- Carries the rudder stock of a small submersible, one at the foot and one at the top.
- Stock: stainless, 25 mm. It turns 35° each way at 12°/s.
- Housing: steel boss, bored 32 mm, 32 mm deep, 60 mm outside. Datum: its open face.
- Foot: the blade's lower edge runs 4 mm above the datum, and the 12 kg rudder must rest there.
- Top: the tiller runs 7 mm below the datum and needs about 3 mm of play.
- Load on the upper one: 3.4 kN from the steering ram and 0.4 kN from the blade.
- Always in salt water with some sand; no greasing.
- 4 a year.

A bearing that nobody greases, on stainless steel in salt water, calls for plastic. Acetal takes up little water, runs wet and cannot corrode. The upper bush bears 3,800 / (25 × 31) = 4.9 MPa, which acetal stands at this slow swing.

One shape serves both places. A 4 mm flange, 44 mm across, is the thrust face. At the foot the blade rests on it; at the top it leaves the tiller its 3 mm.

The body reaches 28 mm into the boss and is 32.06 mm across, a light press fit that needs no screw. Its end is tapered to 30.8 mm, so that it starts straight. The bore is 25.2 mm: the press fit closes it a little, and the plastic swells a little in water, yet the stock must stay free. It is turned from bar, from both ends.

CAD program (FreeCAD, mm):

```python
"""Rudder bush."""

import FreeCAD as App
import Part
from FreeCAD import Vector

STOCK_D = 25


def turned(*profile):
    """A piece round z, from its half section (r, z)."""
    points = [Vector(r, 0, z) for r, z in profile]
    section = Part.Face(Part.makePolygon(points + points[:1]))
    return section.revolve(Vector(0, 0, 0), Vector(0, 0, 1), 360)


result = turned((STOCK_D / 2 + 0.1, -28), (15.4, -28), (16.03, -26), (16.03, 0), (22, 0), (22, 4), (STOCK_D / 2 + 0.6, 4), (STOCK_D / 2 + 0.1, 3))
Part.show(result)
```
